- 300 a year, for a motor spindle.
- The bracket holds the inductive sensor that reads a taper on the drawbar's end. It must move with the rear bearings' sleeve, so that growth of the shaft doesn't change the reading.
- Datum: the sleeve's flat rear face, 98 mm across, with two M3 threads 43 mm from the axis and 12 mm apart.
- Sensor: M8x1, 30 mm long, pointing at the axis 14.5 mm behind the datum, tip 14.6 mm from the axis and adjustable. Two nuts, 13 mm across flats and 4 mm thick, clamp it.
- Turning parts to clear: a 65 mm toothed wheel that ends 1 mm behind the datum, and a 56 mm nut that ends 9 mm behind.
- A fixed cylinder begins 28.5 mm behind.
- Load: 16 g of sensor and nuts, with vibration at up to 26,000 rpm. Condensation is possible.

Two flat faces at right angles are all the job needs: one on the sleeve, one across the sensor. So this is a single strip of 2 mm sheet, laser-cut and bent once, which needs no tool of its own at this volume. Stainless 304 stands condensation without a coating.

The upright stands 34 mm from the axis. That clears the toothed wheel by 1.5 mm, and the inner sensor nut, 4 mm thick, still passes the 56 mm lock nut with 2 mm to spare. It is 22 mm long and ends 6.5 mm short of the cylinder.

The sensor goes through an 8.5 mm hole, and its two nuts set the tip's distance. The foot reaches out to the flange's edge at 49 mm, with two 3.4 mm holes for the M3 screws. A width of 20 mm leaves 2.3 mm of metal beside those holes. The bend has a 2 mm inside radius, equal to the sheet, and ends before the screw heads begin.

The model, in OpenSCAD:

```openscad
// Switch bracket.

$fn = 96;

REAR_WIDTH = 15;
SHIELD_AT = 174;
SLIDER_LIP = 3;
SLIDER_RIM = 98;
SLIDER_FLANGE = 5;
FLOAT = 2;
SHIELD_L = SLIDER_LIP + 2 * REAR_WIDTH;
SLIDER_L = SHIELD_L + FLOAT + SLIDER_FLANGE;
MOUNT_R = 43;
MOUNT_Y = 6;
MOUNT_HOLE = 3.4;
SENSOR_D = 8;
SENSOR_AT = 228.5;
BRACKET_R = 34;
BRACKET_W = 20;
BRACKET_L = 22;
BRACKET_T = 2;
BRACKET_AT = SHIELD_AT + SLIDER_L;

BRACKET_HOLE = SENSOR_D + 0.5;
SENSOR_Z = SENSOR_AT - BRACKET_AT;

r = BRACKET_R;
t = BRACKET_T;
eps = 0.01;

function arc(centre, radius, from, to) =
    let (n = ceil($fn * abs(to - from) / 360))
    [for (i = [0 : n])
        let (a = from + (to - from) * i / n)
        centre + radius * [cos(a), sin(a)]];

module side() {
    bend = [r + 2 * t, 2 * t];
    polygon(concat(
        arc(bend, 2 * t, 180, 270),
        [[SLIDER_RIM / 2, 0], [SLIDER_RIM / 2, t]],
        arc(bend, t, 270, 180),
        [[r + t, BRACKET_L], [r, BRACKET_L]]
    ));
}

module bracket() {
    difference() {
        rotate([90, 0, 0])
            linear_extrude(BRACKET_W, center = true)
                side();

        for (y = [-MOUNT_Y, MOUNT_Y])
            translate([MOUNT_R, y, -eps])
                cylinder(d = MOUNT_HOLE, h = t + 2 * eps);

        translate([r - eps, 0, SENSOR_Z])
            rotate([0, 90, 0])
                cylinder(d = BRACKET_HOLE, h = t + 2 * eps);
    }
}

bracket();
```
